- Closes the wiring well in the underside of a spraying drone, and gives the power leads room to turn outward.
- Datum: the well's centre on the body's flat underside, x to the drone's left, y to the rear. The well is a hexagon 133 mm across flats, with flats facing ±x.
- A foam seal, 4.5 mm wide and 2.5 mm thick, is stuck round the well on a hexagon 135 mm across flats. It must be squeezed to 1.6 mm.
- Pilot holes for 2.9 mm tapping screws: (±88, ±25) and (±9, ±92), each in a boss 5.8 mm across. The underside is open between its ribs, and the seal has only the well's wall behind it, 1.9 mm thick.
- Leads leave toward +x and −x through slide-in grommets, each for a notch 24 mm wide at the rim, 20 mm wide at the bottom and 14 mm deep in a 2 mm wall.
- A battery slides past below: stay within 30 mm of the underside.
- Spray mist, rinsing, condensation. 3,000 a year.

The grommets set the depth: a 14 mm notch needs some wall under it, so the tray is 17 mm deep, well inside the 30 mm. Walls and floor are 2 mm, as the grommets want, and the rim follows the seal's hexagon.

Eight ears, 2.6 mm thick, reach out to the screws. Each carries a round stop 1.6 mm high that lands on the body, so the screws cannot crush the foam or squeeze it unevenly.

Condensation will collect, so a 2.5 mm hole goes through the floor near the front corner and another near the rear one. Water then drains with the nose up or down.

PA6-GF30 is stiff enough to hold the seal shut between screws. The tray is injection moulded with 5 degrees of draft. The notches are open at the rim, so the mould needs no slides.

The model, in CadQuery:

```python
"""Bottom cover. z points up, and z = 0 is the rim, 1.6 mm below the body's underside."""

import math
import cadquery as cq

CORNER_R = 1
SEAL_T = 1.6
COVER_R, COVER_DEPTH, COVER_WALL, COVER_EAR, COVER_NOTCH = 68.5, 17, 2, 2.6, (24, 14)
COVER_SIDE_SCREW, COVER_END_SCREW, WEEP_D, WEEP_Y = (88, 25), (9, 92), 2.5, 68
COVER_DRAFT = 5


def sin(degrees):
    return math.sin(math.radians(degrees))


def cos(degrees):
    return math.cos(math.radians(degrees))


def tan(degrees):
    return math.tan(math.radians(degrees))


def polar(r, angle):
    return r * cos(angle), r * sin(angle)


COVER_SCREWS = [(sx * x, sy * y) for x, y in (COVER_SIDE_SCREW, COVER_END_SCREW) for sx in (1, -1) for sy in (1, -1)]


def drafted_hexagon(apothem, depth):
    """A hexagonal prism with a flat toward +x, that narrows downward from z = 0."""
    points = [polar(apothem / cos(30), 30 + 60 * k) for k in range(6)]
    return cq.Workplane("XY").polyline(points).close().extrude(-depth, taper=COVER_DRAFT)


def is_ear_root(edge):
    """Whether an edge is an inside corner between an ear and the cover's wall."""
    at = edge.Center()
    return -COVER_EAR - 0.01 < at.z < -0.01 and math.hypot(at.x, at.y) < COVER_R / cos(30)


ears = (
    cq.Workplane("XY")
    .pushPoints([(x - math.copysign(12, x), y) for x, y in COVER_SCREWS[:4]])
    .slot2D(36, 12)
    .pushPoints([(x, y - math.copysign(12, y)) for x, y in COVER_SCREWS[4:]])
    .slot2D(36, 12, 90)
    .extrude(-COVER_EAR)
)

# stops that set the seal's squeeze
stop = cq.Solid.makeCone(4, 4 - SEAL_T * tan(5), SEAL_T)
stops = cq.Workplane("XY").pushPoints(COVER_SCREWS).eachpoint(lambda loc: stop.moved(loc), True)

# a pocket with its corners rounded, except at the rim
room = (
    drafted_hexagon(COVER_R - COVER_WALL, COVER_DEPTH - COVER_WALL)
    .edges("not >Z")
    .fillet(CORNER_R)
)

# the grommets' notches, open at the rim
width, depth = COVER_NOTCH
notches = (
    cq.Workplane("YZ")
    .polyline([(width / 2 - 2, -depth), (width / 2, 0), (-width / 2, 0), (2 - width / 2, -depth)])
    .close()
    .extrude(COVER_R + 2, both=True)
)

cover = (
    drafted_hexagon(COVER_R, COVER_DEPTH)
    .faces("<Z")
    .edges()
    .fillet(3)
    .union(ears)
    .edges()
    .filter(is_ear_root)
    .fillet(CORNER_R)
    .union(stops)
    .cut(room)
    .cut(notches)
)

result = (
    cover.copyWorkplane(cq.Workplane("XY", origin=(0, 0, SEAL_T)))
    .pushPoints(COVER_SCREWS)
    .hole(3.4)
    .pushPoints([(0, -WEEP_Y), (0, WEEP_Y)])
    .hole(WEEP_D)
)
```
